- Links the hip yaw drive to the knee in the left leg of a 3.3 kg humanoid robot.
- Datum: the yaw axis, at the top face of the yaw drive's cage; x outward, y back, z up.
- Yaw cage: 45 (x) x 53.9 (y) x 41.3 high, entering from above. M2 threads in its front face at x = ±11, z = -6, and in its rear face at x = ±19, z = -27.
- The yaw servo, 30.8 wide, sticks out of the cage to y = 34 between z = -7.5 and -38.3. Its leads are plugged in from both sides after assembly.
- Knee axis: along x, at y = 17.5, z = -76.8.
- Knee drive, inner side: a 22 mm face at x = -27.1, with four M2 screws on a 16 circle and an 8 mm pilot.
- Knee idler, outer side: flanged bearing 4 x 8 x 3.
- The shank, 44.5 wide, folds back by 130 degrees.
- Knee and yaw drives stall at 3.6 N m each.
- Yearly need: 3.

The cage sets the section. A 57.15 mm square tube with 1.5 mm walls is 54.15 inside, so the 53.9 cage slides in with about 0.3 mm to spare and four screws hold it. I saw 6061-T6 tube 89 mm long. Both knee bores, 7.99 mm, are reamed while the tube is whole, which keeps horn and bearing in line. Only then are the walls milled.

The front wall becomes a cross of 3 mm bars. The rear wall is open from the top, since the servo's tail has to slide down through it, and gussets stiffen the corners beside the opening. A bar closes it below. Front and rear walls both end above the knee so that the shank can fold.

The inner cheek has a hub of 11 mm radius and a web beside it that carries the knee's torque. The outer cheek holds only the bearing, and 7.5 mm radius is enough. Windows in both sides let the servo plugs in.

The model, in CadQuery:

```python
"""Thigh left. The origin lies on the yaw axis at the height of the hip pitch axis, 48.2 above the brief's datum; the axes point the same way."""

import cadquery as cq

INCH = 25.4
FORK_DROP = 45.5  # hip pitch axis to the yaw face
THIGH = 125
KNEE_IN_THIGH = 17.5
SERVO = 30.8
HORN_H = 3.15
HORN_PCD = 16
THIN_WALL = 1.5
CAGE_WALL = 3
SHIM_T = 0.3  # on each horn whose place raw tube walls set; it is left out, or picked up to 0.76, to fill the gap as measured
STRUT, POST = 3, 3.6  # width of a lattice bar and of a corner post's flanges
CORNER_R, BREAK_THROUGH = 1.7, 0.2  # left by the cutter; its run past the wall
HUB_R, IDLER_HUB_R = 12, 7.5
PAST = 12  # an open cut runs so far past the stock
M2_CLEAR = 2.2
IDLER_OUTSIDE = 8  # MF84ZZ
HUB_H = 6.7
TIGHT = 0.01
CHEEK_BORE = IDLER_OUTSIDE - TIGHT  # one reamer cuts a fork's bearing seat and horn pilot in line

FORK_W = 1.625 * INCH
THIGH_W = 2.25 * INCH
CAGE_BOTTOM = -SERVO - CAGE_WALL
CAGE_TOP = CAGE_BOTTOM + FORK_W
HUB_TOP = HORN_H + SHIM_T + HUB_H
THIGH_TOP = -FORK_DROP - HUB_TOP + CAGE_TOP
THIGH_BOTTOM = -THIGH - 12
THIGH_FRONT_SCREWS = [(x, THIGH_TOP - 6) for x in (-11, 11)]
THIGH_REAR_SCREWS = [(x, THIGH_TOP - 27) for x in (-19, 19)]

# Each wall's sketch plane, its origin on the outer face, and the sign of the way inward
WALLS = {
    "-X": ("YZ", (-THIGH_W / 2, 0, 0), 1),
    "+X": ("YZ", (THIGH_W / 2, 0, 0), -1),
    "-Y": ("XZ", (0, -THIGH_W / 2, 0), -1),
    "+Y": ("XZ", (0, THIGH_W / 2, 0), 1),
}


def rect(u0, u1, v0, v1):
    return [(u0, v0), (u1, v0), (u1, v1), (u0, v1)]


def flipped(points):
    return [(-u, v) for u, v in points]


def tight_corners(face):
    """The corners of an opening that a round cutter can't enter."""
    ends = [(e.positionAt(end), e.tangentAt(end) * (1 - 2 * end)) for e in face.Edges() for end in (0, 1)]
    corners = []
    for vertex in face.Vertices():
        at = vertex.Center()
        a, b = [heading for start, heading in ends if (start - at).Length < 1e-5]
        if a.dot(b) > -0.99:
            probe = at + (a + b).normalized() * 0.05
            if face.distance(cq.Vertex.makeVertex(*probe.toTuple())) < 1e-6:
                corners.append(vertex)
    return corners


def mill_wall(part, side, cells=(), cuts=(), hubs=()):
    """Opens one wall. cells: lattice bays, by the middle lines of their bars; cuts: outlines as they are;
    hubs: circles that stay. Outlines run counterclockwise. Inside corners keep the cutter's radius."""
    sharp = cq.Sketch()
    for corners in cells:
        for window in cq.Wire.makePolygon(corners, close=True).offset2D(-STRUT / 2, "intersection"):
            sharp.face(window)
    for corners in cuts:
        sharp.face(cq.Wire.makePolygon(corners, close=True))
    for u, v, radius in hubs:
        sharp.push([(u, v)]).circle(radius, mode="s").reset()
    sharp.clean()

    name, origin, inward = WALLS[side]
    place = cq.Plane.named(name, origin).location
    depth = cq.Vector(0, 0, inward * (THIN_WALL + BREAK_THROUGH))
    for face in list(sharp):
        opening = face.fillet2D(CORNER_R, tight_corners(face))
        part = part.cut(cq.Workplane(obj=cq.Solid.extrudeLinear(opening, depth).moved(place)))
    return part


def drill_wall(part, side, points, diameter):
    name, origin, inward = WALLS[side]
    drills = cq.Workplane(name, origin=origin).pushPoints(points).circle(diameter / 2).extrude(inward * THIN_WALL)
    return part.cut(drills)


def horn_holes(part, side, u, v):
    """Pilot bore and screw circle of a Dynamixel horn."""
    r = HORN_PCD / 2
    part = drill_wall(part, side, [(u, v)], CHEEK_BORE)
    return drill_wall(part, side, [(u, v + r), (u - r, v), (u, v - r), (u + r, v)], M2_CLEAR)


def make_thigh_left():
    e, out = THIGH_W / 2 - POST + STRUT / 2, THIGH_W / 2 + PAST
    top, bar, low, end = THIGH_TOP - 3.5, -88, -106, THIGH_BOTTOM - PAST
    cross, knee, web = (0, (top + low) / 2), (KNEE_IN_THIGH, -THIGH), (-6, -114)
    flange, inner, tail = THIGH_W / 2 - POST, THIGH_W / 2 - THIN_WALL, SERVO / 2 + 0.5

    # The sawn length of tube
    part = (
        cq.Workplane("XY", origin=(0, 0, THIGH_BOTTOM))
        .rect(THIGH_W, THIGH_W)
        .rect(2 * inner, 2 * inner)
        .extrude(THIGH_TOP - THIGH_BOTTOM)
    )

    part = mill_wall(
        part,
        "-Y",
        cells=[
            [(-e, top), cross, (e, top)],
            [(-e, low), (e, low), cross],
            [(-e, top), (-e, low), cross],
            [(e, top), cross, (e, low)],
        ],
        cuts=[rect(-inner, inner, end, low - STRUT / 2)],
        hubs=[(*p, 3.5) for p in THIGH_FRONT_SCREWS],
    )

    gusset = [(flange, THIGH_TOP + PAST), (flange, THIGH_TOP - 15), (tail, THIGH_TOP - 25), (tail, bar)]
    part = mill_wall(part, "+Y", cuts=[flipped(gusset) + gusset[::-1], rect(-inner, inner, end, bar - POST)])

    for side, radius in (("-X", HUB_R - 1), ("+X", IDLER_HUB_R)):
        heel = (e, -THIGH + (0 if side == "-X" else 8))
        under = [
            (-out, end),
            (out, end),
            (out, heel[1] - 2),
            (THIGH_W / 2, heel[1] - 2),
            (knee[0], knee[1] - 2),
            (-THIGH_W / 2, low - STRUT / 2),
            (-out, low - STRUT / 2),
        ]
        # the horn's cheek keeps a web that carries the knee's torque
        lowest = [(-e, low), knee, heel, (e, bar)] if side == "+X" else [(-e, low), web, (e, bar)]
        part = mill_wall(
            part,
            side,
            cells=[
                [(-e, top), (e, bar), (e, top)],
                [(-e, top), (-e, bar), (e, bar)],
                [(-e, bar), (-e, low), (e, bar)],
                lowest,
            ],
            cuts=[under],
            hubs=[(*knee, radius)],
        )

    part = horn_holes(part, "-X", *knee)
    part = drill_wall(part, "+X", [knee], CHEEK_BORE)
    part = drill_wall(part, "-Y", THIGH_FRONT_SCREWS, M2_CLEAR)
    part = drill_wall(part, "+Y", THIGH_REAR_SCREWS, M2_CLEAR)
    return part


result = make_thigh_left()
```
